- Closes the gear room of a small servo and fastens the servo to its bracket. Datum: the bracket's upper face, z = 0, at the body's centre.
- Bracket: opening 23.5 x 12.5 mm, M2 screws on 27.6 x 6.8.
- The case below is 23 x 12, with a lip 0.6 high whose outer face lies 0.45 in, 15.8 long on each side and 4.8 on each end. Four 1.2 mm screws come up to z = 3.5 at (±10.2, ±4.7).
- Output at (5.6, 0): ball bearing 8 x 2 with its underside at z = 5.5, up to 110 N sideways; shaft 5 mm; wheel 9.6 across up to z = 5.3. The arm turns above z = 8.5.
- Main pin at (-0.39, -1.27): bush 2.7 x 1 from z = 5.5, pin end 6.6, 75 N; gears up to 5.35, with wheels 7.4 across at z = 0.3 to 0.7 and 6.9 across at z = 1.8 to 3.1.
- First pin, 1 mm, at (-3.79, 1.68): end at z = 5.8, gears up to 3.2, with a wheel 7.1 across at z = 0.9 to 1.6.
- Dusty surroundings; 50,000 a year.

The bearing and both pins must line up with seats in the case below, so their seats and the locating rebate belong in one moulding. PA6-GF30 moulded to size does it without machining.

The bearing's top lies at z = 7.5, above the 7.3 mm lid, so a stepped boss rises to 8.3 and leaves 0.8 mm over the outer ring as a shoulder. The bearing is pressed in from below. The first pin ends 0.3 mm under the ceiling, so a hanger reaches down to hold its upper 2.4 mm.

The 7.1 mm wheel would touch the side wall. A scallop gives it 0.2 mm of room and leaves the wall just under 0.6 mm there. Tabs 1.9 mm thick carry four 2.2 mm holes, with a fork slot between each pair. The case screws form their threads in 1 mm pilot holes. The motor end of the lid slopes, and the top has a raised panel with grooves and a dimple.

The part in FreeCAD (millimetres):

```python
"""Gear cover. Heights count from the floor of the case, so the bracket's upper face lies at z = 18.5."""

import math
import FreeCAD as App
import Part
from FreeCAD import Vector

LENGTH, WIDTH, CORNER_R = 23, 12, 0.8
UPPER_SEAM = 18.5
DRAFT = 0.55
WALL = 0.85
INSIDE_R = 0.3
LIP, LIP_H, SIDE_LIP_L, END_LIP_L = 0.45, 0.6, 17, 6  # half-lap at the seam
END_PLAY = 0.2
BEARING_PRESS = 0.04
SEAT_PRESS = 0.02
LEAD_IN, SEAT_LEAD_IN, LIP_LEAD_IN = 0.15, 0.3, 0.2
SCREW_X, SCREW_Y = 10.2, 4.7
PILOT_D = 1
PILOT_TOP = 22.5
COLUMN_R = 1.35
DECK_UNDER = 17.3
SHOULDER, TOP = 25.2, 25.8
CEILING = 24.6
BROW, CREASE_X, CREASE_Z, RIDGE_X = 22.3, -9.2, 24.5, -6.8
SHOULDER_X, SHOULDER_SLOPE = -6.3, 24
BROW_R, CREASE_R, RIM_R = 0.45, 1, 0.3
PANEL_W, PANEL_END, PANEL_R, PANEL_DRAFT = 10.7, 11.2, 3.5, 1.5
BOSS_D, BOSS_TOP_D, BOSS_STEP, BOSS_TOP, BOSS_R = 10.2, 9.2, 26.3, 26.8, 0.4
GROOVE_Y, GROOVE_W, GROOVE_DEEP, GROOVE_R, TONGUE_X, TONGUE_GROOVE = 2.8, 1, 0.4, 0.3, 0.1, 0.7
DIMPLE_X, DIMPLE_D, DIMPLE_FLOOR_D, DIMPLE_DEEP = -4, 1.7, 1, 0.35
TAB_SPAN, TAB_W, TAB_T, TAB_R, TAB_ROOT_R = 31.6, 11.4, 1.9, 0.6, 0.4
FORK_W, FORK_X, FORK_R = 2.1, 12.3, 0.4
MOUNT_X, MOUNT_Y, MOUNT_D = 13.8, 3.4, 2.2  # for M2 screws
EDGE_R = 0.2
OUTPUT_X, MOTOR_X = 5.6, -6
MESHES = [(0.15, 11, 26, 0.4), (0.15, 12, 48, 0.4), (0.15, 14, 46, 0.4), (0.2, 12, 33, 0.3), (0.25, 12, 37, 0.3)]
CENTRES = [m * (z1 + z2) / 2 for m, z1, z2, _ in MESHES]
MAIN_ANGLE = 12  # the pins stand on either side of the centre line, which makes room for large pinions
MOTOR_AT, OUTPUT_AT = (MOTOR_X, 0), (OUTPUT_X, 0)
MAIN_AT = (OUTPUT_X - CENTRES[4] * math.cos(math.radians(MAIN_ANGLE)), -CENTRES[4] * math.sin(math.radians(MAIN_ANGLE)))
SPAN = math.dist(MOTOR_AT, MAIN_AT)
FIRST_ANGLE = math.acos((CENTRES[0] ** 2 + SPAN ** 2 - CENTRES[1] ** 2) / (2 * CENTRES[0] * SPAN)) + math.asin(MAIN_AT[1] / SPAN)
FIRST_AT = (MOTOR_X + CENTRES[0] * math.cos(FIRST_ANGLE), CENTRES[0] * math.sin(FIRST_ANGLE))
FIRST_PIN_D = 1
FIRST_PIN_L = 7
MAIN_PIN_L = 7.5
MAIN_PIN_Z = 17.6
PIN_END_PLAY, PIN_LEAD_IN, PIN_PUSH = 0.15, 0.1, 0.01  # both pins are carried at both ends, and are a push fit in the lid
PIN_BUSH_D, PIN_BUSH_L, PIN_POCKET_D = 2.7, 1, 1.4
HANGER_D = 2.8
PIN_BOSS_D = 4.1
WHEEL_ROOM = 0.2  # round the tips of the wheels
GEAR_Z = {1: 18.2, 2: 18.8, 3: 19.4, 4: 20.3}
GEAR_L = {1: 1.18, 2: 1.48, 3: 2.3, 4: 3.55}
FIRST_MOUTH, MAIN_MOUTH = (GEAR_Z[n] + GEAR_L[n] + PIN_END_PLAY for n in (3, 4))  # where the pins enter the gear cover
BEARING_D = 8
BEARING_W = 2
BEARING_Z = 24
BEARING_RELIEF_D, BEARING_RELIEF, OUTPUT_HOLE = 6.6, 0.15, 5.2  # clear of the inner ring and the shaft
SLOPE = math.tan(math.radians(DRAFT))
CORNERS = [(sx * SCREW_X, sy * SCREW_Y) for sx in (-1, 1) for sy in (-1, 1)]


def tip_d(module, teeth, shift):
    return module * (teeth + 2 + 2 * shift)


def wheel_of(mesh):
    module, _, teeth, shift = MESHES[mesh]
    return module, teeth, -shift


def turned(*points, at=(0, 0)):
    """The solid of a half section of (radius, height) points about an upright axis."""
    section = Part.makePolygon([Vector(r, 0, z) for r, z in points + points[:1]])
    solid = Part.Face(section).revolve(Vector(0, 0, 0), Vector(0, 0, 1), 360)
    return solid.translated(Vector(at[0], at[1], 0))


def bore(d, mouth, end, at, lead_in=LEAD_IN):
    """A cored seat with a lead-in at its mouth."""
    way = math.copysign(lead_in, end - mouth)
    return turned((0, mouth), (d / 2 + lead_in, mouth), (d / 2, mouth + way), (d / 2, end), (0, end), at=at)


def rounded(corners):
    """A closed wire round (point, radius) corners."""
    count = len(corners)
    bends = []
    for i, (point, radius) in enumerate(corners):
        before = (point - corners[i - 1][0]).normalize()
        after = (corners[(i + 1) % count][0] - point).normalize()
        half = before.getAngle(after) / 2
        reach = radius * math.tan(half)
        middle = point + (after - before).normalize() * (radius / math.cos(half) - radius)
        bends.append((point - before * reach, middle, point + after * reach))
    edges = []
    for i, (start, middle, finish) in enumerate(bends):
        if corners[i][1]:
            edges.append(Part.Arc(start, middle, finish).toShape())
        edges.append(Part.LineSegment(finish, bends[(i + 1) % count][0]).toShape())
    return Part.Wire(edges)


def whole(*half):
    """A plan's (x, y, radius) corners, counterclockwise, from those of its right half."""
    return list(half) + [(-x, -y, radius) for x, y, radius in half]


def drafted(plan, z, height, angle=DRAFT):
    """A square-cornered plan at z raised by height; its sides lean in by angle."""
    inset = height * math.tan(math.radians(angle))
    lower, upper = [], []
    for i, (x, y, radius) in enumerate(plan):
        x0, y0, _ = plan[i - 1]
        x1, y1, _ = plan[(i + 1) % len(plan)]
        before = Vector(x - x0, y - y0, 0).normalize()
        after = Vector(x1 - x, y1 - y, 0).normalize()
        turn = before.x * after.y - before.y * after.x  # 1 at an outer corner, -1 at an inner one
        lower.append((Vector(x, y, z), radius))
        upper.append((Vector(x, y, z + height) + (after - before) * (turn * inset), radius - turn * inset if radius else 0))
    return Part.makeLoft([rounded(lower), rounded(upper)], True, True)


def skin(seam, end):
    """The solid outside of a case part, drafted away from its seam."""
    return drafted(whole((LENGTH / 2, -WIDTH / 2, CORNER_R), (LENGTH / 2, WIDTH / 2, CORNER_R)), seam, end - seam)


def room():
    """The plan of the room inside the walls, between the four screw columns."""
    x, y = LENGTH / 2 - WALL, WIDTH / 2 - WALL
    column_x, column_y = SCREW_X - COLUMN_R, SCREW_Y - COLUMN_R
    return whole((column_x, -y, INSIDE_R), (column_x, -column_y, COLUMN_R), (x, -column_y, INSIDE_R),
                 (x, column_y, INSIDE_R), (column_x, column_y, COLUMN_R), (column_x, y, INSIDE_R))


def side_profile(*corners):
    """A body right across the case, standing on the upper seam, from the (x, z, radius) corners of its top."""
    points = [(corners[0][0], UPPER_SEAM, 0), *corners, (corners[-1][0], UPPER_SEAM, 0)]
    wire = rounded([(Vector(x, -WIDTH, z), radius) for x, z, radius in points])
    return Part.Face(wire).extrude(Vector(0, 2 * WIDTH, 0))


def top_rim(solid, foot, end_x):
    """The edges between the upright sides of a solid and its top; those right across it count only beyond end_x."""
    return [e for e in solid.Edges if min(v.Z for v in e.Vertexes) > foot + 0.1
            and (abs(e.CenterOfMass.y) > 0.1 or abs(e.CenterOfMass.x) > end_x)]


end, tab_top, far = LENGTH / 2 - TAB_T * SLOPE, UPPER_SEAM + TAB_T, TAB_SPAN / 2 + 1
brow_x = -LENGTH / 2 + (BROW - UPPER_SEAM) * SLOPE
steep, gentle = (CREASE_Z - BROW) / (CREASE_X - brow_x), math.tan(math.radians(SHOULDER_SLOPE))
fade_x = (SHOULDER - BROW + steep * brow_x - gentle * SHOULDER_X) / (steep - gentle)
fade_z = BROW + steep * (fade_x - brow_x)

plan = [(fade_x - BROW_R, -PANEL_W / 2, 0), (PANEL_END, -PANEL_W / 2, PANEL_R),
        (PANEL_END, PANEL_W / 2, PANEL_R), (fade_x - BROW_R, PANEL_W / 2, 0)]
panel = drafted(plan, BROW, TOP - BROW, PANEL_DRAFT)
panel = panel.common(side_profile((brow_x, BROW, 0), (CREASE_X, CREASE_Z, CREASE_R), (RIDGE_X, TOP, CREASE_R), (far, TOP, 0))).removeSplitter()
panel = panel.makeFillet(EDGE_R, top_rim(panel, BROW, PANEL_END - 0.2))

plan = whole((TAB_SPAN / 2, -TAB_W / 2, TAB_R), (TAB_SPAN / 2, -FORK_W / 2, TAB_R), (FORK_X, -FORK_W / 2, FORK_R),
             (FORK_X, FORK_W / 2, FORK_R), (TAB_SPAN / 2, FORK_W / 2, TAB_R), (TAB_SPAN / 2, TAB_W / 2, TAB_R))
tabs = drafted(plan, UPPER_SEAM, TOP - UPPER_SEAM)
root, crown = end - 0.05, tab_top + 2 * TAB_ROOT_R
tabs = tabs.common(side_profile((-far, tab_top, 0), (-root, tab_top, TAB_ROOT_R), (CORNER_R / 2 - root, crown, TAB_ROOT_R),
                                (root - CORNER_R / 2, crown, TAB_ROOT_R), (root, tab_top, TAB_ROOT_R), (far, tab_top, 0))).removeSplitter()
tabs = tabs.makeFillet(RIM_R, top_rim(tabs, UPPER_SEAM, FORK_X - 0.3))
tabs = tabs.makeFillet(EDGE_R, [e for e in tabs.Edges if e.CenterOfMass.z < UPPER_SEAM + 1e-3])

# Body with its sloping end; the forked tabs are a little narrower
cover = skin(UPPER_SEAM, TOP)
cover = cover.common(side_profile((brow_x - 1, BROW - steep, 0), (fade_x, fade_z, BROW_R), (SHOULDER_X, SHOULDER, CREASE_R), (far, SHOULDER, 0))).removeSplitter()
cover = cover.makeFillet(RIM_R, top_rim(cover, UPPER_SEAM, LENGTH / 2 - 0.5))
cover = cover.fuse(tabs).removeSplitter()
# Raised panel, which fades into the slope
cover = cover.fuse(panel).removeSplitter()
# Stepped boss round the output
for across, top in ((BOSS_D, BOSS_STEP), (BOSS_TOP_D, BOSS_TOP)):
    step = Part.makeCylinder(across / 2, top - CEILING, Vector(*OUTPUT_AT, CEILING))
    step = step.makeFillet(BOSS_R, [e for e in step.Edges if e.CenterOfMass.z > top - 1e-3])
    cover = cover.fuse(step).removeSplitter()
for x in (-MOUNT_X, MOUNT_X):
    for y in (-MOUNT_Y, MOUNT_Y):
        cover = cover.cut(bore(MOUNT_D, tab_top, UPPER_SEAM, (x, y), 0.1))

# Two grooves, joined by a half ring round the tongue, and the dimple
tongue_r = GROOVE_Y - GROOVE_W / 2
ring_r = tongue_r + TONGUE_GROOVE
groove_out = GROOVE_Y + GROOVE_W / 2
groove_start, groove_end = CREASE_X + GROOVE_R, TONGUE_X + GROOVE_R
tip_r = GROOVE_R / 2  # where the ring leaves the grooves
tip_y = tongue_r - tip_r
tip_reach = math.sqrt((ring_r + tip_r) ** 2 - tip_y ** 2)
tip_x = TONGUE_X - tip_reach
ring_part = ring_r / (ring_r + tip_r)
ring_x, ring_y = TONGUE_X - tip_reach * ring_part, tip_y * ring_part
tip_way = Vector(tip_reach / (ring_r + tip_r), 1 - tip_y / (ring_r + tip_r), 0).normalize()
diagonal = GROOVE_R * math.sqrt(0.5)


def on_top(x, y):
    return Vector(x, y, TOP)


def groove_side(side):
    """The edges round one groove, from the outside of the ring to the tongue."""
    return [
        Part.Arc(on_top(ring_x, side * ring_y), on_top(tip_x + tip_r * tip_way.x, side * (tip_y + tip_r * tip_way.y)),
                 on_top(tip_x, side * tongue_r)).toShape(),
        Part.LineSegment(on_top(tip_x, side * tongue_r), on_top(groove_start, side * tongue_r)).toShape(),
        Part.LineSegment(on_top(groove_start, side * tongue_r), on_top(groove_start, side * groove_out)).toShape(),
        Part.LineSegment(on_top(groove_start, side * groove_out), on_top(TONGUE_X, side * groove_out)).toShape(),
        Part.Arc(on_top(TONGUE_X, side * groove_out), on_top(TONGUE_X + diagonal, side * (groove_out - GROOVE_R + diagonal)),
                 on_top(groove_end, side * (groove_out - GROOVE_R))).toShape(),
        Part.LineSegment(on_top(groove_end, side * (groove_out - GROOVE_R)), on_top(groove_end, side * (tongue_r + GROOVE_R))).toShape(),
        Part.Arc(on_top(groove_end, side * (tongue_r + GROOVE_R)), on_top(TONGUE_X + diagonal, side * (tongue_r + GROOVE_R - diagonal)),
                 on_top(TONGUE_X, side * tongue_r)).toShape(),
    ]


ring = Part.Arc(on_top(ring_x, -ring_y), on_top(TONGUE_X - ring_r, 0), on_top(ring_x, ring_y)).toShape()
tongue = Part.Arc(on_top(TONGUE_X, tongue_r), on_top(TONGUE_X - tongue_r, 0), on_top(TONGUE_X, -tongue_r)).toShape()
grooves = Part.Face(Part.Wire([ring, *groove_side(1), tongue, *reversed(groove_side(-1))]))
cover = cover.cut(grooves.extrude(Vector(0, 0, -GROOVE_DEEP)))
cover = cover.cut(Part.makeCone(DIMPLE_FLOOR_D / 2, DIMPLE_D / 2, DIMPLE_DEEP, Vector(DIMPLE_X, 0, TOP - DIMPLE_DEEP))).removeSplitter()
cover = cover.makeFillet(EDGE_R / 2, [e for e in cover.Edges if abs(e.CenterOfMass.z - TOP) < 1e-3
                                      and RIDGE_X + 1 < e.CenterOfMass.x and e.BoundBox.XMax < TONGUE_X + 1])

# Gear room with its rebate, and a scallop for the third wheel
ceiling = side_profile((-end, BROW - 1.2, 0), (CREASE_X + 0.4, CREASE_Z - WALL, 0), (RIDGE_X + 0.4, CEILING, 0), (end, CEILING, 0))
cover = cover.cut(drafted(room(), UPPER_SEAM, CEILING - UPPER_SEAM).common(ceiling))
for length, width in ((SIDE_LIP_L, WIDTH - 2 * (WALL - LIP)), (LENGTH - 2 * (WALL - LIP), END_LIP_L)):
    cover = cover.cut(Part.makeBox(length, width, LIP_H + END_PLAY, Vector(-length / 2, -width / 2, UPPER_SEAM)))
cover = cover.cut(Part.makeCylinder(tip_d(*wheel_of(2)) / 2 + WHEEL_ROOM, GEAR_Z[4] + WHEEL_ROOM - UPPER_SEAM,
                                    Vector(*FIRST_AT, UPPER_SEAM))).removeSplitter()

# Seats for the first pin, the main pin's bush, the bearing and the screws
hanger_l = CEILING - FIRST_MOUTH
hanger = Part.makeCone(HANGER_D / 2 - hanger_l * SLOPE, HANGER_D / 2, hanger_l, Vector(*FIRST_AT, FIRST_MOUTH))
cover = cover.fuse(hanger).removeSplitter()
for at, across, mouth in ((MAIN_AT, PIN_BOSS_D, MAIN_MOUTH), (OUTPUT_AT, BEARING_D + 2 * WALL, BEARING_Z)):
    cover = cover.fuse(Part.makeCylinder(across / 2, CEILING - mouth, Vector(*at, mouth))).removeSplitter()
cover = cover.cut(bore(FIRST_PIN_D + PIN_PUSH, FIRST_MOUTH, DECK_UNDER + FIRST_PIN_L + PIN_END_PLAY, FIRST_AT, LIP_LEAD_IN))
cover = cover.cut(bore(PIN_BUSH_D - SEAT_PRESS, MAIN_MOUTH, MAIN_MOUTH + PIN_BUSH_L, MAIN_AT, PIN_LEAD_IN))
cover = cover.cut(bore(PIN_POCKET_D, MAIN_MOUTH, MAIN_PIN_Z + MAIN_PIN_L + PIN_END_PLAY, MAIN_AT))
cover = cover.cut(bore(BEARING_D - BEARING_PRESS, BEARING_Z, BEARING_Z + BEARING_W, OUTPUT_AT, SEAT_LEAD_IN))
cover = cover.cut(Part.makeCylinder(BEARING_RELIEF_D / 2, BEARING_RELIEF, Vector(*OUTPUT_AT, BEARING_Z + BEARING_W)))
cover = cover.cut(Part.makeCylinder(OUTPUT_HOLE / 2, 1, Vector(*OUTPUT_AT, BEARING_Z + BEARING_W)))
for corner in CORNERS:
    cover = cover.cut(turned((0, UPPER_SEAM), (PILOT_D / 2 + LEAD_IN, UPPER_SEAM), (PILOT_D / 2, UPPER_SEAM + LEAD_IN), (PILOT_D / 2, PILOT_TOP - PILOT_D / 4),
                             (PILOT_D / 4, PILOT_TOP), (0, PILOT_TOP), at=corner))

result = cover.removeSplitter()
Part.show(result)
```
